On a powered glove a flexible tape runs along the back of the index finger. This piece goes round the palm side and keeps the finger against the tape between the web of the hand and a fingertip pocket.
- Finger: up to 65 mm round; it slides lengthwise as the hand moves.
- Tape: 23 mm wide and 1 mm thick. The piece is sewn to both its edges.
- Tape feet sit 21.6 mm apart. Half way between them the tape bends, by 16° with the hand half closed and by 36° in a fist.
- Stretch to cover: from 5 mm past the middle of one foot to just short of the pocket's mouth, 4 mm past the middle of the next.
- Opening the hand from a fist pulls on it with up to 0.14 N m over 35 mm, about 4 N.
- Seams on shaped work are dear.
- 20,000 a year.

Dear shaped seams lead to one flat panel with nothing but two lengthwise seams. It is die cut from 1.5 mm faced neoprene, about 52 mm across, and rolled to a U whose edges meet those of the tape.

Inside, the U is 20 mm wide and 19 mm deep. With the tape that makes 20 + 2 × 9 + 31.4 = 69 mm round, 4 mm more than the largest finger, so the finger can slide. That holds only if the die adds an allowance along both long edges, as wide as the overlocked seam takes up. The model and the 52 mm leave it out, and seams that took 2.2 mm from each edge would use up all the room.

The seams are about 20 mm long and stop 0.5 mm short of the pocket. The palm side must be shorter, because it lies on the inside of the bend. Both ends are cut square to the tape there and then hollowed by 2 mm, which leaves about 10 mm of cloth under the finger. The gap to the pocket gives the cloth somewhere to go when the fist closes. The 4 N is spread over that width and is no load for the cloth.

The model, in CadQuery:

```python
"""Index loop, without seam allowances. The palm side faces up. The origin lies in the middle of the cloth under the finger, at the end toward the hand as it is before hollowing, 5 past the middle of a tape foot."""

import math
import cadquery as cq

FINGER_GROUP = (18, 16)
BAND_W = 7
LIFT = 12  # a bellows that bends the finger lies on the tape's feet, its centre line so far above the tape
CLOTH_T = 1.5
TAPE_T = 1
HINGE_DEPTH = LIFT + TAPE_T / 2
STALL_W, STALL_DEPTH = 23, 19
LOOP_FROM, POCKET_FROM = (2, 5), (3, 4)
SLIT = 2  # each edge of the slit between loop and pocket is hollowed so far


def pos(x=0, y=0, z=0):
    return cq.Location((x, y, z))


def turned(angle):
    return cq.Location((0, 0, 0), (0, 1, 0), angle)


def bend(length, angle):
    """Moves along x by length, on an arc that turns down by angle."""
    radius = length / math.radians(angle)
    return pos(z=-radius) * turned(angle) * pos(z=radius)


def spot(place, x=0, y=0, z=0):
    return cq.Vector((place * pos(x, y, z)).toTuple()[0])


def step(group):
    """Along the bellows, from one band to the next. A band holds it on each foot of the tape."""
    return pos(BAND_W / 2) * bend(*group) * pos(BAND_W / 2)


def tape_step(group):
    """From under one band to under the next, in the middle of the tape."""
    return pos(z=HINGE_DEPTH) * step(group) * pos(z=-HINGE_DEPTH)


def tape_knee(group):
    """The tape lies flat under the feet, and bends half way between them."""
    return pos(spot(tape_step(group)).x / (1 + math.cos(math.radians(group[1])))) * turned(group[1] / 2)


def tape_spot(group, count, beyond=0):
    """In the tape, so many bands on."""
    place = pos()
    for _ in range(count):
        place = place * tape_step(group)
    return place * pos(beyond)


# Places in the tape along the palm panel
(a, after), (b, before) = LOOP_FROM, POCKET_FROM
line = [
    tape_spot(FINGER_GROUP, a, after),
    *(tape_spot(FINGER_GROUP, k) * tape_knee(FINGER_GROUP) for k in range(a, b)),
    tape_spot(FINGER_GROUP, b, before - 0.5),
]

# The panel's own place: its x runs round the finger, its y along it, and its z out of the palm side
start, end = (spot(place, z=-STALL_DEPTH - (TAPE_T + CLOTH_T) / 2) for place in (line[0], line[-1]))
panel = cq.Plane(origin=start, xDir=(0, 1, 0), normal=cq.Vector(0, 1, 0).cross(end - start)).location
line = [panel.inverse * here for here in line]

# Rolled to a U, the panel's long edges meet those of the tape
radius = (STALL_W - CLOTH_T) / 2
seam = [spot(here, z=-TAPE_T / 2) for here in line]


def across(corner, place, turn, hollow):
    """Where a plane through a corner of the panel cuts the rolled part."""
    way = spot(place, z=1) - spot(place)
    c = math.cos(math.radians(turn))
    return corner.y + (radius * (c - 1) - corner.z) * way.y / way.z + hollow * c**2


def edges_at(turn):
    return across(seam[0], line[0], turn, SLIT), across(seam[-1], line[-1], turn, -SLIT)


def ring(turn):
    """Section of the cloth, so far round the finger."""
    y0, y1 = edges_at(turn)
    s, c = math.sin(math.radians(turn)), math.cos(math.radians(turn))
    inner, outer = radius - CLOTH_T / 2, radius + CLOTH_T / 2
    corners = [(y0, inner), (y1, inner), (y1, outer), (y0, outer)]
    return cq.Wire.makePolygon([cq.Vector(r * s, y, r * c - radius) for y, r in corners], close=True)


result = cq.Workplane(obj=cq.Solid.makeLoft([ring(turn) for turn in range(-90, 91, 10)]))

# Flat walls, from the round part up to the tape
y0, y1 = edges_at(90)
outline = [(y0, -radius), *((p.y, p.z) for p in seam), (y1, -radius)]
for x in (-radius, radius):
    wall = cq.Workplane("YZ", origin=(x - CLOTH_T / 2, 0, 0)).polyline(outline).close().extrude(CLOTH_T)
    result = result.union(wall)
```
